- Rotor shaft of a servo motor, driving a sun gear at one end and an encoder at the other.
- Positions are from the mounting face, minus toward the rear.
- Rotor: 32 mm bore, -134 to -44, pressed on from the rear.
- Bearings: 30 × 62 × 16 from -26 to -10; 20 × 47 × 14 from -163 to -149.
- Lip seal for a 30 mm shaft, -9.5 to -2.5; the front bearing must pass over its track.
- Sun gear: 15 mm bore, 0 to 18, with a 5 × 5 × 16 key and a circlip.
- Encoder hub: 14 mm outside, 9 mm bore, gripping from -195 to -177, held by an M4 centre screw.
- 13 Nm at 2,800 rpm, 32.5 Nm peak, both ways.
- 300 a year.

Everything is fitted from one end or the other, so the shaft steps down both ways from a 38 mm shoulder between rotor and front bearing. It is 216 mm long, turned from quenched and tempered 42CrMo4, milled for the key and ground on its seats.

The rotor seat is 32.05 mm for a firm press. Bearing journals are 0.01 mm over their bores, with grinding reliefs at the shoulders. The seal's track is 29.9 mm, so the bearing slides over it without scoring it, and a shallow cone at its end spreads the lip. At 2,800 rpm the lip runs at 4.4 m/s, which calls for a track of 55 HRC; the quenched and tempered steel has only 30 to 37, and the lip would wear a groove in it. So the track is induction-hardened to at least 55 HRC from -9 to -3, at least 0.5 mm deep when finished, and ground afterwards.

The 15 mm sun seat is the weakest loaded place. Counting only the 12 mm core beside the 3 mm key seat, 32.5 Nm gives 96 MPa in torsion, safe for this steel. Behind the rear bearing the shaft is 14 mm across, like the encoder's hub, so it passes through the standing encoder body.

CAD program (FreeCAD, mm):

```python
"""Main shaft."""

import FreeCAD as App
import Part
from FreeCAD import Vector


BEARING_FIT = 0.01  # k5 journals: the inner rings turn, and are pressed on
TRACK_UNDER = 0.1  # a lip seal's h11 track lies under the bearing that passes over it
ROTOR_PRESS = 0.05
SLIP = 0.02
EDGE = 0.5
RELIEF_WIDTH, RELIEF_DEPTH = 2.5, 0.3  # grinding relief at shoulders
PITCH = {2.5: 0.45, 3: 0.5, 4: 0.7, 5: 0.8, 6: 1, 8: 1.25, 10: 1.5, 12: 1.75}
B6206 = (30, 62, 16)
B6204 = (20, 47, 14)
MAIN_SEAL = (30, 47, 7)
MAIN_TRACK = MAIN_SEAL[0] - TRACK_UNDER
LIP_CONES = {MAIN_TRACK: (1.3, 2.5)}  # under 30 degrees, to spread a seal's lip: deep, long
SUN_KEY = (5, 5, 16, 3, 2.3)
SUN_CLIP = (14.3, 19, 1)
PLANETS_AT, PLANET_WIDTH = 5, 12
SUN_SEAT_D = 15
MAIN_STATOR, MAIN_STACK_AT = (66, 110, 90), -134  # bore, outside, stack
MAIN_ROTOR_BORE = 32
MAIN_BEARINGS = (-26, -163)
ENCODER_AT = -177
ENCODER_SHAFT_D = 9
ENCODER_GRIP = 18
ENCODER_HUB_D = 14


def lead_in_of(d):
    return LIP_CONES.get(d, (EDGE, EDGE))


def stepped(start, steps):
    """The line (radius, station) along steps (diameter, up to station), its free edges chamfered; grooves stay sharp."""
    line = []
    for k, (d, end) in enumerate(steps):
        begin, (deep, long) = steps[k - 1][1] if k else start, lead_in_of(d)
        for station, other, along in ((begin, k - 1, 1), (end, k + 1, -1)):
            free = not 0 <= other < len(steps) or d - steps[other][0] > 4 * EDGE
            points = [(d / 2 - deep, station), (d / 2, station + along * long)] if free else [(d / 2, station)]
            line += points[::along]
    return line


def section(start, outside):
    """Half the section of a turned piece."""
    end = outside[-1][1]
    points = [Vector(r, 0, z) for r, z in stepped(start, outside) + [(0, end), (0, start)]]
    return Part.Face(Part.makePolygon(points + points[:1]))


def relief(d, to):
    return d - 2 * RELIEF_DEPTH, to


def tapped(d, start, depth):
    """A blind thread on the axis, drilled two pitches deeper."""
    thread = Part.makeCylinder(d / 2, depth, Vector(0, 0, start))
    drilled = Part.makeCylinder((d - PITCH[d]) / 2, depth + 2 * PITCH[d], Vector(0, 0, start))
    return thread.fuse(drilled)


def key_seat(d, key, middle):
    """The space of a key in a shaft, from the floor of its seat outward along X."""
    floor, r = d / 2 - key[3], key[0] / 2
    low, high = middle - key[2] / 2, middle + key[2] / 2
    a, b = Vector(floor, -r, low + r), Vector(floor, r, low + r)
    c, e = Vector(floor, r, high - r), Vector(floor, -r, high - r)
    slot = Part.Wire([
        Part.Arc(a, Vector(floor, 0, low), b).toShape(),
        Part.LineSegment(b, c).toShape(),
        Part.Arc(c, Vector(floor, 0, high), e).toShape(),
        Part.LineSegment(e, a).toShape(),
    ])
    return Part.Face(slot).extrude(Vector(key[1], 0, 0))


JOURNAL_30 = B6206[0] + BEARING_FIT
JOURNAL_20 = B6204[0] + BEARING_FIT
SUN_END = PLANETS_AT + PLANET_WIDTH + 1
ENCODER_TIP = ENCODER_AT - ENCODER_GRIP
MAIN_FRONT_FLOOR = MAIN_BEARINGS[0] + B6206[2]


def after(shoulder, d, to):
    """A ground seat that follows a shoulder, with its relief."""
    return [relief(d, shoulder + RELIEF_WIDTH), (d, to)]


def before(shoulder, d):
    """A ground seat that runs up to a shoulder, with its relief."""
    return [(d, shoulder - RELIEF_WIDTH), relief(d, shoulder)]


def clip_groove(clip, at, d, to):
    return [(clip[0], at + clip[2] + 0.1), (d, to)]


# The seal's track is induction-hardened to at least 55 HRC from -9 to -3, 0.5 deep when finished, before it is ground
MAIN_SHAFT = (ENCODER_TIP, [(ENCODER_SHAFT_D - SLIP, ENCODER_AT), (ENCODER_HUB_D, MAIN_BEARINGS[1]), *before(MAIN_BEARINGS[1] + B6204[2], JOURNAL_20), (26, MAIN_STACK_AT),
                            *before(MAIN_STACK_AT + MAIN_STATOR[2], MAIN_ROTOR_BORE + ROTOR_PRESS), (38, MAIN_BEARINGS[0]), *after(MAIN_BEARINGS[0], JOURNAL_30, MAIN_FRONT_FLOOR),
                            (MAIN_TRACK, 0), (SUN_SEAT_D - SLIP, SUN_END), *clip_groove(SUN_CLIP, SUN_END, SUN_SEAT_D - SLIP, SUN_END + 3)])
ENCODER_TAP = 9
SUN_SEAT = (SUN_SEAT_D, SUN_KEY, SUN_END / 2)

shaft = section(*MAIN_SHAFT).revolve(Vector(0, 0, 0), Vector(0, 0, 1), 360)
shaft = shaft.cut(key_seat(*SUN_SEAT))
shaft = shaft.cut(tapped(4, ENCODER_TIP, ENCODER_TAP))

result = shaft.removeSplitter()
Part.show(result)
```
